- Outer half of a telescopic forearm on a hand-posed teaching arm.
- Datum: elbow axis, with distances along the forearm.
- The root stands in an 8.6 mm socket that ends at 19 mm. A plug with an M7.5 × 0.5 thread closes it; the plug's 8.5 mm flange ends at 8.5 mm, where the tube starts.
- A 6.45 mm piston travels inside, its back moving from 21 to 81 mm. Its O-ring sits 4 mm ahead of the back, on a 4.2 mm root, 7.15 mm across when free. It needs about 15 % squeeze.
- A 7.25 mm guide bush is bonded in from 93 mm outward. At least 20 mm of it must be held, and its nose at 129 mm must stay clear.
- The greased piston goes in at the root without damage to the ring.
- Air behind the piston must escape.
- Bending: 0.32 N m at the elbow.
- Ten a year.

Light and stiff with thin walls: drawn 6061-T6 tube, 3/8 in outside with a 0.065 in wall, turned to 8.5 mm and cut 111.5 mm long, then bored, tapped and anodised black.

The ring's section is 1.475 mm. A 6.7 mm bore leaves it 1.25 mm, which is 15 % squeeze. At the root the bore opens to 7.1 mm, so the greased ring barely brushes it. A ramp 1 mm long, about 11 degrees, then leads the ring into the working bore.

The wall is thinnest over the plug's thread, 0.5 mm. Its section modulus there is 24 mm³, so 0.32 N m gives 13 MPa, where the alloy yields at about 240.

At the far end a 7.3 mm seat, 27 mm long, leaves 0.05 mm on the diameter for adhesive round the bush. A 1.2 mm vent at 19.3 mm, just at the socket's mouth, lets the air out. In use the ring stays ahead of it.

CAD program (FreeCAD, mm):

```python
"""Forearm tube. The piston goes in and comes out at the root, where the plug is screwed in.

The root is z = 0, 8.5 mm from the elbow axis; values named _AT or _END run from that axis.
"""

import FreeCAD as App
import Part
from FreeCAD import Vector

STROKE = 60
SOCKET_FLOOR = 7                                 # from the elbow axis
M7_5 = 7.5
TUBE_D, TUBE_END = 8.5, 120
TUBE_BORE = 6.7                                  # squeezes the drag ring 15 %
SEAT_D = 7.3                                     # reamed for the guide bush
ENTRY_D, ENTRY_L, RAMP_L = 7.1, 12, 1            # the greased ring just brushes thread and vent, then a ramp leads it into the bore
TUBE_TAP = 9.5                                   # M7.5 x 0.5 (DIN 13-3) for the plug
VENT_D, VENT_AT = 1.2, 19.3                      # lets the air behind the piston out, at the socket's mouth
PLUG_FLANGE = 1.5
PISTON_L = 12
PISTON_AT = 21
SMALL_BREAK = 0.15
TUBE_AT = SOCKET_FLOOR + PLUG_FLANGE
TUBE_L = TUBE_END - TUBE_AT
ROD_AT = PISTON_AT + PISTON_L
BUSH_AT = ROD_AT + STROKE
SEAT_L = TUBE_END - BUSH_AT


def half_section(points):
    """The section of a turned piece, from (radius, z) corners."""
    corners = [Vector(r, 0, z) for r, z in points]
    return Part.Face(Part.makePolygon(corners + corners[:1]))


section = half_section([(M7_5 / 2, 0), (M7_5 / 2, TUBE_TAP), (ENTRY_D / 2, TUBE_TAP), (ENTRY_D / 2, ENTRY_L),
                        (TUBE_BORE / 2, ENTRY_L + RAMP_L), (TUBE_BORE / 2, TUBE_L - SEAT_L), (SEAT_D / 2, TUBE_L - SEAT_L),
                        (SEAT_D / 2, TUBE_L - SMALL_BREAK), (SEAT_D / 2 + SMALL_BREAK, TUBE_L),
                        (TUBE_D / 2 - SMALL_BREAK, TUBE_L), (TUBE_D / 2, TUBE_L - SMALL_BREAK),
                        (TUBE_D / 2, SMALL_BREAK), (TUBE_D / 2 - SMALL_BREAK, 0)])
tube = section.revolve(Vector(0, 0, 0), Vector(0, 0, 1), 360)
vent = Part.makeCylinder(VENT_D / 2, TUBE_D, Vector(0, 0, VENT_AT - TUBE_AT), Vector(0, -1, 0))

result = tube.cut(vent)
Part.show(result)
```
